Through a robot's forearm, 60 times a year, a shaft must carry 3 N m at 1,850 rpm inside a tube of 24 mm bore, with another shaft of 12 mm turning within it. From its rear end, it carries a keyed gear hub of 20 mm bore over 0 to 17 mm, 20 mm bearings at 17 to 29 and 595 to 607 mm, pressed seal rings of 20 mm bore at 29 to 42 and 582 to 595 mm, and a keyed bevel gear of 20 mm bore from 607 mm on. A bush 14 mm outside and 15 mm long, which steadies the inner shaft, is pressed in from the rear to start at 148 mm; both keys are 3 x 3 x 10 mm.

Here the room decides. Between a 24 mm bore and a 12 mm shaft, a tube of 22 mm outside and 13.6 mm inside leaves gaps of 1 mm and 0.8 mm. Drawn 42CrMo4 tube has that form already, so only the ends are turned and ground.

Torque is no issue: even at the thinner rear end it gives about 2.5 MPa. Whirling matters more over 578 mm between bearings. The bare tube whirls near 9,400 rpm, five times its speed.

The ends are 20 mm for bearings and gears. The rings' seats are 20.03 mm, so a ring slides over the end and grips only in its place, against the 22 mm body. The tube is 623 mm long.

From the rear the bore is opened to 14.1 mm for 148 mm, then reamed to 14 mm, so the bush slides freely until it reaches its seat. Keyseats are centred at 8 and 615 mm.

The model, in build123d:

```python
"""J5 shaft."""

import math
from collections import namedtuple
from build123d import *

WAYS = {"+x": (1, 0, 0), "-x": (-1, 0, 0), "+y": (0, 1, 0), "-y": (0, -1, 0), "+z": (0, 0, 1), "-z": (0, 0, -1)}
CENTRE = ((0, 0),)


def facing(way, x=0, y=0, z=0, turn=0):
    """A plane through (x, y, z) that looks along way, turned about that way."""
    plane = Plane((x, y, z), x_dir=WAYS["+z" if "x" in way else "+x"], z_dir=WAYS[way])
    return Plane(plane.location * Rot(0, 0, turn))


def polar(radius, angle):
    return radius * math.cos(math.radians(angle)), radius * math.sin(math.radians(angle))


Holes = namedtuple("Holes", "name face spots d depth kind point", defaults=["through", None])  # or blind, tap, tap through, ream, ream through
Seat = namedtuple("Seat", "name face d depth above inner spots fit", defaults=[0, 5, 0, CENTRE, False])
Flat = namedtuple("Flat", "name face length width above", defaults=[5])
Slot = namedtuple("Slot", "name face start end width depth bent", defaults=[False])  # bent: an arc about the plane's origin
Groove = namedtuple("Groove", "name face d width")  # in a bore; the plane is its lower flank
Pocket = namedtuple("Pocket", "name face circles depth")
Mouth = namedtuple("Mouth", "name face d side", defaults=[1])  # a chamfer where a seat's wall meets the cast skin at this face; side is -1 round an island
Turned = namedtuple("Turned", "outside inside cone", defaults=[(), None])
Key = namedtuple("Key", "width height length in_shaft in_hub")
LEAD_IN = 0.5
EDGE = 0.3
RIM_BREAK = 0.5
TIGHT = 0.03
DRILL_POINT = 140
PITCH = {3: 0.5, 4: 0.7, 5: 0.8, 6: 1, 8: 1.25, 10: 1.5, 12: 1.75, 16: 2, 20: 2.5}
PLUGS = {10: (1, 8, 14, 3, 5), 24: (1.5, 14, 29, 4, 12), 36: (1.5, 16, 42, 5, 19)}  # DIN 908: pitch, length, collar, its height, socket
KEY_3 = Key(3, 3, 10, 1.8, 1.4)


def length(turned):
    return turned.outside[-1][1]


def keyseat(d, z, key=KEY_3):
    half = (key.length - key.width) / 2
    return Slot("keyseat", facing("+x", d / 2, 0, z), (-half, 0), (half, 0), key.width, key.in_shaft)


def end_threads(turned, ends="-+"):
    return [Holes("end thread", facing(f"{end}z", z=length(turned) * (end == "+")), CENTRE, 4, 10, "tap") for end in ends]


TRACK_L = 13
J5_TRACK_Z = (29, 582)
J5_SHAFT = Turned(((20, J5_TRACK_Z[0]), (20 + TIGHT, J5_TRACK_Z[0] + TRACK_L), (22, J5_TRACK_Z[1]), (20 + TIGHT, J5_TRACK_Z[1] + TRACK_L), (20, 623)), ((13.6, 623),))
BUSH, BUSH_Z = (12, 14, 15), 148  # bore, outside, length; its depth in the tube
BUSH_HOLES = [Holes("way of the bush", facing("-z"), CENTRE, BUSH[1] + 0.1, BUSH_Z, "blind"), Holes("bush seat", facing("-z"), CENTRE, BUSH[1], BUSH_Z + BUSH[2], "ream")]
J5_SHAFT_KEYS = (8, 615)


def tangents(circles, grow=0):
    """The arcs (start, middle, end, centre, radius) of a belt laid anticlockwise round circles (x, y, r); a negative r is a hollow."""
    circles = [(x, y, r + grow) for x, y, r in circles]
    normals = [math.degrees(math.atan2(b[1] - a[1], b[0] - a[0]) - math.acos(max(-1, min(1, round((a[2] - b[2]) / math.dist(a[:2], b[:2]), 12))))) for a, b in zip(circles, circles[1:] + circles[:1])]
    arcs = []
    for k, (x, y, r) in enumerate(circles):
        sweep = (normals[k] - normals[k - 1]) % math.copysign(360, r)
        arcs.append((*((x + u, y + v) for u, v in (polar(r, normals[k - 1] + sweep * share) for share in (0, 0.5, 1))), (x, y), r))
    return arcs


def outline(circles, plane=Plane.XY, grow=0):
    arcs, edges = tangents(circles, grow), []
    for arc, following in zip(arcs, arcs[1:] + arcs[:1]):
        edges.append(Edge.make_three_point_arc(*arc[:3]))
        if math.dist(arc[2], following[0]) > 1e-4:
            edges.append(Edge.make_line(arc[2], following[0]))
    return plane * Face(Wire(edges))


def section(rows, plane=Plane.XZ):
    """A polygon through rows (u, v) or (u, v, rounding)."""
    with BuildSketch(plane) as sketch:
        with BuildLine():
            Polyline(*(row[:2] for row in rows), close=True)
        make_face()
        for u, v, radius in (row for row in rows if len(row) == 3):
            fillet(sketch.vertices().sort_by_distance((u, v, 0))[0], radius)
    return sketch.sketch


def spun(rows, plane=Plane.XY):
    """A body of revolution about the plane's normal, through rows (radius, height, rounding)."""
    with BuildPart() as body:
        revolve(section(rows), Axis.Z)
    return plane * body.part


def rod(d, z0, z1, plane=Plane.XY, at=(0, 0)):
    return Solid.make_cylinder(d / 2, z1 - z0, Plane(plane.from_local_coords((*at, z0)), plane.x_dir, plane.z_dir))


def block(x0, x1, y0, y1, z0, z1):
    return Solid.make_box(x1 - x0, y1 - y0, z1 - z0, Plane((x0, y0, z0)))


def steps_profile(steps, sign):
    """Points (radius, z) along the steps of a turned outside (sign 1) or bore (-1), with every proud edge chamfered."""
    points, z0 = [], 0
    for k, (d, z1) in enumerate(steps):
        before, after = (sign * (d - steps[n][0]) / 2 if 0 <= n < len(steps) else d for n in (k - 1, k + 1))  # a step lower than the chamfer is only a ramp
        points += [(d / 2 - sign * EDGE, z0)] * (before > EDGE) + [(d / 2, z0 + EDGE * (before > 0))]
        points += [(d / 2, z1 - EDGE * (after > 0))] + [(d / 2 - sign * EDGE, z1)] * (after > EDGE)
        z0 = z1
    return points


def outer_profile(turned):
    points = steps_profile(turned.outside, 1)
    if turned.cone:
        (d, z), fall, long = turned.outside[turned.cone[0]], *turned.cone[1:]
        k = points.index((d / 2, z - EDGE))
        points[k:k + 2] = (d / 2, z - long), (d / 2 - fall, z)
    return points


def turned_section(turned):
    inside = steps_profile(turned.inside, -1) or [(0, 0), (0, length(turned))]
    return section(outer_profile(turned) + inside[::-1])


def pilot_drill(holes):
    """Diameter and full depth of the drill that opens these holes, and their thread's pitch."""
    pitch = PLUGS[holes.d][0] if holes.kind == "port" else PITCH[holes.d] if "tap" in holes.kind else 0
    d = round(holes.d - 0.2 * ("ream" in holes.kind) - pitch + 0.001, 1)
    return d, holes.depth + {"tap": 2 * pitch, "port": 2 * pitch, "ream": 1}.get(holes.kind, 0), pitch


def removed_by(cut):
    """The solids that a machined feature takes away."""
    if isinstance(cut, Flat):
        return [cut.face * block(-cut.length / 2, cut.length / 2, -cut.width / 2, cut.width / 2, 0, cut.above)]
    if isinstance(cut, Pocket):
        return [Solid.extrude(outline(cut.circles, cut.face), -cut.face.z_dir * cut.depth)]
    if isinstance(cut, Groove):
        return [rod(cut.d, 0, cut.width, cut.face)]
    if isinstance(cut, Slot):
        with BuildSketch(cut.face) as slot:
            with BuildLine(mode=Mode.PRIVATE) as path:
                RadiusArc(cut.start, cut.end, -math.hypot(*cut.start)) if cut.bent else Line(cut.start, cut.end)
            SlotArc(path.wire(), cut.width)
        return [Solid.extrude(slot.sketch.face(), -cut.face.z_dir * cut.depth)]
    r = cut.d / 2
    if isinstance(cut, Seat):
        wall = [(r, -LEAD_IN), (r + LEAD_IN, 0), (r + LEAD_IN, cut.above)] if cut.fit else [(r, cut.above)]
        rows = [(cut.inner / 2, -cut.depth), (r, -cut.depth), *wall, (cut.inner / 2, cut.above)]
    elif isinstance(cut, Mouth):
        return [spun([(r + cut.side * out, z) for out, z in ((-0.2, -RIM_BREAK - 0.2), (RIM_BREAK + 2, 2), (-0.2, 2))], cut.face)]
    elif "through" in cut.kind:
        rows = [(0, -cut.depth - 0.5), (r, -cut.depth - 0.5), (r, 0.5), (0, 0.5)]
    else:
        d, depth, _ = pilot_drill(cut)
        step = [(d / 2, -depth), (d / 2, -cut.depth)] if depth > cut.depth else []
        rows = [(0, -depth - d / 2 / math.tan(math.radians((cut.point or DRILL_POINT) / 2))), *step, (r, -cut.depth), (r, 0.5), (0, 0.5)]
    tool = spun(rows).solid()
    return [cut.face.location * Pos(*spot) * tool for spot in cut.spots]


def machine(cuts):
    """Cuts the features out of the part that is being built."""
    for cut in cuts:
        add(removed_by(cut), mode=Mode.SUBTRACT, clean=cut is cuts[-1])


def shaft_cuts(shaft, keys):
    """A keyseat at each end; a solid shaft also has the threads for its gears' end screws."""
    return [keyseat(shaft.outside[0][0], z) for z in keys] + ([] if shaft.inside else end_threads(shaft))


turned = J5_SHAFT
cuts = BUSH_HOLES + shaft_cuts(J5_SHAFT, J5_SHAFT_KEYS)

with BuildPart() as piece:
    revolve(turned_section(turned), Axis.Z)
    machine(cuts)

result = piece.part
```
